- Lets air and dirt into the dirt chamber of a robot vacuum and keeps the dirt there when the fan stops or the chamber is carried.
- Sits on the inner face of the chamber's upright door. Heights count from the door's hinge line, widths from its middle.
- Inlet in the door: 70 mm wide, from 10.2 to 22.2 mm high.
- A foam seal frames the door's face, inside edges at ±54 mm, 5 and 46 mm high.
- Behind the door the chamber is free for it to swing.
- Air: 5 litres a second; the fan makes up to 1,500 Pa when the way is shut.
- It must close by itself, without a spring. Dust, hair, some damp.
- 30,000 a year.

A hinge would clog with hair, so the leaf is its own hinge: one piece of 0.5 mm natural rubber, die cut from sheet and bonded along its top.

It is 74 mm wide and 22 mm high. The upper 6 mm are the bonding strip, which starts 2 mm above the inlet. The lower 16 mm hang free and cover the inlet with 2 mm of lap on every side, enough to rest on the door without falling through. All of it stays well inside the foam seal. The corners are rounded at 2 mm, so that they don't peel.

Thickness decides whether it opens. When shut, it can see the fan's full 1,500 Pa on 70 × 12 mm, a push of 1.26 N, against a weight of about half a gram. A sheet of 1 mm would be eight times as stiff and throttle the stream. Without air, its weight and the flat rubber bring it back.

The part in CadQuery (millimetres):

```python
"""Inlet leaf."""

import cadquery as cq

DUCT_HALF = 35
DUCT_Z = (27, 39)
HINGE_Z = 16.8
LEAF_T, LEAF_LAP, LEAF_ROOT = 0.5, 2, 6  # the non-return leaf behind the inlet

LEAF_BOTTOM = DUCT_Z[0] - LEAF_LAP - HINGE_Z
LEAF_TOP = DUCT_Z[1] + LEAF_LAP - HINGE_Z

leaf = (
    cq.Workplane("XY")
    .moveTo(-DUCT_HALF - LEAF_LAP, LEAF_BOTTOM)
    .lineTo(DUCT_HALF + LEAF_LAP, LEAF_BOTTOM)
    .lineTo(DUCT_HALF + LEAF_LAP, LEAF_TOP + LEAF_ROOT)
    .lineTo(-DUCT_HALF - LEAF_LAP, LEAF_TOP + LEAF_ROOT)
    .close()
    .extrude(LEAF_T)
    .edges("|Z")
    .fillet(2)
)

result = leaf
```
